- Rear bearing carrier of a robot joint's motor. Datum: the motor housing's rear rim, z = 0, positive to the rear; mm.
- Housing: bore 70, outside 82, four M3 threads on a 76 circle at 45°. The motor's winding starts 4 inside the rim.
- Bearing 20 x 32 x 7, from z = 0 to 7. Its outer ring has an inside diameter of 28.2 and must be held both ways.
- Brake: a flat 82 flange bears at z = 7 and covers the bearing's outer ring; the M3 screws pass through it too.
- A 4 motor cable in a 5 bush passes at radius 31, and a 1.6 sensor lead at radius 38, both at 0°.
- Axial load up to 300 N in either direction.
- The bearing must run true to the motor.
- Dry, closed interior. 400 a year.

The brake's flange already stops the bearing toward the rear, so the shield only has to stop it toward the motor. Its body is 7 mm thick, as wide as the bearing, so the flange needs no spacer. A standard bearing of this size may be up to 0.12 mm narrower; the flange then closes on the body, and the ring has that much end play if its press slips. At 300 N so light a press can slip, so the ring must also be set in retaining compound: even at 2 MPa, π x 32 x 7 = 704 mm² holds 1,400 N.

A lip at z = 0 reaches in to 29 mm. It touches only the outer ring, and is 2 mm thick: 300 N over π x 32 x 2 = 201 mm² is 1.5 MPa.

The same 2 mm step forms a spigot, 69.96 mm across, that centres the shield in the housing and stays 2 mm off the winding. The bearing's seat is 31.99 mm, a light press.

Running true is the main demand, so the piece is turned. Aluminium 6061 matches so light a load and cuts quickly. A drill jig places the four 3.4 mm screw holes, the 5 mm hole for the bush and a 3 mm hole for the sensor lead.

CAD program (build123d, mm):

```python
"""Medium shield. The housing's rear rim, the brief's z = 0, lies at z = -37 here, and the rear is toward -z."""

import math
from collections import namedtuple
from dataclasses import dataclass
from build123d import *

Bearing = namedtuple("Bearing", "number bore outside width")
BOARD_T = 1.6
MOTOR_LEAD_HOLE = 5
SENSOR_LEAD_HOLE = 3
ENCODER_T = 3
ENCODER_H = 7
SHAFT_FLAT = 0.5
FLAT_WALL = 0.8
DOWEL = 4
DOWEL_IN = 5
CROSS_SLIT = (0.5, 2.5)
PINCH_BITE = 0.8
CAP_HEAD = {2: 3.8, 3: 5.5, 4: 7, 5: 8.5, 6: 10, 8: 13}


@dataclass(frozen=True)
class Size:
    """One size of arm joint. z runs from the reducer's back face toward the output; the motor lies behind it
    The hub is bolted on the reducer and the clamp is bolted in the next link, both along the axis. The clamp slides on the hub's spigot up to a shoulder,
    a dowel clocks hub, clamp and link, and two pinch screws draw it shut. They pass through grooves in the spigot, so that a loose clamp can't come off."""

    name: str
    number: int  # of the strain wave reducer
    ratio: int
    torque: tuple  # of the motor; rated and peak at the joint, within the reducer's average and repeated peak torque
    ring: tuple  # reducer's outer ring: diameter, thickness
    ring_screws: tuple  # circle, thread, length
    output: tuple  # reducer's output: diameter, height, bore
    output_screws: tuple  # circle, thread, length, count
    bearing: Bearing
    shaft_bore: float
    tube: float
    motor: tuple  # stator outside, stator bore, length
    flange: float
    collar: float
    hub: tuple  # diameter, thickness, lip
    clamp: tuple  # bore, outside, flange's diameter and thickness
    clamp_screws: tuple  # circle, thread, length
    pinch: tuple  # thread, length, head's seat from the slit
    brake: tuple  # diameter, length, torque
    grams: tuple  # ring, output, wave generator, stator, rotor, brake

    seam = property(lambda s: s.output[1] - s.hub[2])
    hub_front = property(lambda s: s.output[1] + s.hub[1])
    clamp_z = property(lambda s: s.hub_front + s.clamp_screws[1] + 1)
    clamp_seat = property(lambda s: s.clamp_z + s.clamp[3])
    clamp_room = property(lambda s: min(s.clamp[1] + 2, s.clamp_screws[0] - DOWEL - 5))  # the link's bore round the collar leaves 2.5 mm beside the dowel
    pinch_pitch = property(lambda s: CAP_HEAD[s.pinch[0]] + 3)
    pinch_y = property(lambda s: (s.clamp[0] + s.pinch[0]) / 2 - PINCH_BITE)
    pinch_z = property(lambda s: [s.clamp_seat + CROSS_SLIT[1] + k * s.pinch_pitch for k in (0.5, 1.5)])
    clamp_end = property(lambda s: s.pinch_z[1] + s.pinch_pitch / 2)
    dowel_l = property(lambda s: s.clamp_seat - s.hub_front + 2 * DOWEL_IN)
    pilot = property(lambda s: s.output[2] - 2)
    seal_z = property(lambda s: s.ring[1] + s.ring_screws[1] + 1)
    cup = property(lambda s: s.motor[0] + 12)
    cup_circle = property(lambda s: s.motor[0] + 6)
    front_wall = property(lambda s: -s.bearing.width - 2)
    stator_front = property(lambda s: s.front_wall - 2)
    stator_back = property(lambda s: s.stator_front - s.motor[2])
    cup_end = property(lambda s: s.stator_back - 4)
    shield_back = property(lambda s: s.cup_end - s.bearing.width)
    brake_back = property(lambda s: s.shield_back - s.brake[1])
    board_z = property(lambda s: s.brake_back - ENCODER_H)
    board_face = property(lambda s: s.board_z - BOARD_T)
    tube_end = property(lambda s: s.board_face - 2)
    shaft_ends = property(lambda s: (s.brake_back - 1 - ENCODER_T, s.output[1] - 1.5))
    lead_r = property(lambda s: s.motor[0] / 2 - 4)
    rotor_seat = property(lambda s: s.bearing.bore + 2.5)
    end_seat = property(lambda s: s.bearing.bore - 1)
    across_flats = property(lambda s: max(s.end_seat - 2 * SHAFT_FLAT, s.shaft_bore + 2 * FLAT_WALL))


MEDIUM = Size("Medium", 25, 160, (1.25, 140, 229), (107, 17), (97, 4, 30), (86, 31, 62), (74, 5, 16, 8), Bearing(6804, 20, 32, 7), 16, 14, (70, 44, 22), 5, 15,
              (110, 8, 3), (60, 86, 112, 6), (101, 5, 16), (6, 40, 21), (68, 13, 2), (560, 640, 240, 260, 110, 290))
CLEARANCE = {2: 2.4, 2.5: 2.7, 3: 3.4, 4: 4.5, 5: 5.5, 6: 6.6, 8: 9, 10: 11}
SINK, DRILL_POINT = 2.24, 0.3  # countersunk head and drill point, in diameters
SINK_OVER = 2.5  # a countersink opens this far above its head, where a cast face may stand
SEAT_GRIP = 0.01
PILOT_PLAY = 0.04
Z = Vector(0, 0, 1)
Bore = namedtuple("Bore", "at along d depth thread thread_depth sink reamed", defaults=(0, 0, 0, False))


def clear(at, along, thread, depth, sunk=False):
    return Bore(Vector(at), Vector(along), CLEARANCE[thread], depth, sink=SINK * thread * sunk)


def polar(r, angle, z=0):
    return Vector(r * math.cos(math.radians(angle)), r * math.sin(math.radians(angle)), z)


def circle(d, count, z=0, start=0):
    return [polar(d / 2, start + 360 * k / count, z) for k in range(count)]


def broken(points):
    """A closed outline in which a point (r, z, c) becomes a chamfer of c."""
    out = []
    for k, p in enumerate(points):
        near = (points[k - 1], points[(k + 1) % len(points)])
        out += [tuple(p[i] + (q[i] - p[i]) * p[2] / math.dist(p[:2], q[:2]) for i in (0, 1)) for q in near] if len(p) > 2 else [p]
    return out


def half_section(points, place=Location()):
    """The sketch of a turned piece, from (radius, z) points."""
    return place * Face(Wire.make_polygon([(r, 0, z) for r, z in broken(points)]))


def spun(points, place=Location()):
    return place * Solid.revolve(half_section(points), 360, Axis.Z)


def drill(bores):
    """Cuts drilled, tapped, reamed and countersunk holes in the piece that is being built."""
    tools = []
    for b in bores:
        mouth = [(0, -4 * SINK_OVER), (b.sink / 2 + SINK_OVER, -4 * SINK_OVER), (b.sink / 2 + SINK_OVER, -SINK_OVER), (b.d / 2, (b.sink - b.d) / 2)] if b.sink else [(0, 0), ((b.thread or b.d) / 2, 0)]
        thread = [(b.thread / 2, b.thread_depth), (b.d / 2, b.thread_depth)] if b.thread else []
        tools.append(spun([*mouth, *thread, (b.d / 2, b.depth), (0, b.depth + DRILL_POINT * b.d)], Plane(b.at, z_dir=b.along).location))
    add(tools, mode=Mode.SUBTRACT)


def sensor_lead(s, z, along, depth):
    return Bore(Vector(s.cup_circle / 2, 0, z), along, SENSOR_LEAD_HOLE, depth)


def shield_profile(s):
    """The back bearing is shut in between its lip and the brake's flange, and takes the wave generator's thrust both ways."""
    seat, spigot = (s.bearing.outside - SEAT_GRIP) / 2, (s.motor[0] - PILOT_PLAY) / 2
    return [(seat, s.shield_back, 0.4), (s.cup / 2, s.shield_back, 0.3), (s.cup / 2, s.cup_end), (spigot, s.cup_end), (spigot, s.cup_end + 2, 0.4),
            (seat - 1.5, s.cup_end + 2), (seat - 1.5, s.cup_end), (seat, s.cup_end)]


def shield_bores(s):
    lead = Bore(Vector(s.lead_r, 0, s.shield_back), Z, MOTOR_LEAD_HOLE, s.bearing.width + 3)
    return [lead, sensor_lead(s, s.shield_back, Z, s.bearing.width + 1), *[clear(p, Z, 3, s.bearing.width + 1) for p in circle(s.cup_circle, 4, s.shield_back, 45)]]


profile = shield_profile(MEDIUM)
bores = shield_bores(MEDIUM)

with BuildPart() as piece:
    revolve(half_section(profile), Axis.Z)
    if bores:
        drill(bores)

result = piece.part
```
